Lower half of a telescoping lid stay, 4,000 a year, two on each easel. It pivots on the box side and slides in a channelled bar that hangs from the lid. Use the lower pivot as datum.

The upper pivot is 366 mm away with the lid shut and 540 mm away at full opening. The channel is 14.6 mm wide and 13 mm deep, and starts 40 mm from the upper pivot. A slot in its floor, 5.7 mm wide, has the centre of its rounded end 277 mm from the upper pivot; your part's bolt must meet that end at full opening.

The bolt is an M5 coach bolt with a 5.48 mm square neck. Its head faces the box side, 8.7 mm away, and it must not turn while a wing nut is tightened by hand. The lower pivot is an M5 screw. Push along the stay reaches 300 N, in damp weather too.

The bolt belongs 263 mm from the pivot: 540 less 277. The rest follows from the channel. I use a straight beech bar, 14 mm wide for 0.6 mm of play, and 13 mm thick, so that it fills the channel's depth.

The bolt hole is 5.4 mm and squared, so the 5.48 mm neck is knocked in tight and its corners stop it from turning. The bar is weakest there, with 8.6 × 13 mm of wood left. At 300 N that is 2.7 MPa, little for beech along the grain.

The bar runs 20 mm past the bolt, to 283 mm. With the lid shut, the channel would allow 326 mm. At the pivot, a 5.2 mm hole lets the M5 screw turn with little shake, and 16 mm of bar beyond its centre guards against splitting. Edges are eased to 1.5 mm.

The part in CadQuery (millimetres):

```python
"""Inner stay."""

import cadquery as cq

EDGE_R = 1.5
BOLT_HOLE = 5.4
JOINT_HOLE = 5.2
BAR_W, BAR_T, BAR_BOLT, BAR_ENDS = 14, 13, 263, (-16, 283)  # inner stay


def bar(ends, width, thick, z=0, radius=EDGE_R):
    """A length of planed stock with eased edges."""
    return (
        cq.Workplane("YZ", origin=(ends[0], 0, z))
        .rect(width, thick)
        .extrude(ends[1] - ends[0])
        .edges("|X")
        .fillet(radius)
    )


def square(part, x, size):
    """Squares a hole for the neck of a coach bolt."""
    return (
        part.faces(">Z")
        .workplane(origin=(x, 0, BAR_T))
        .rect(size, size)
        .cutThruAll()
    )


part = (
    bar(BAR_ENDS, BAR_W, BAR_T, BAR_T / 2)
    .faces(">Z")
    .workplane(origin=(0, 0, BAR_T))
    .hole(JOINT_HOLE)
)

result = square(part, BAR_BOLT, BOLT_HOLE)
```
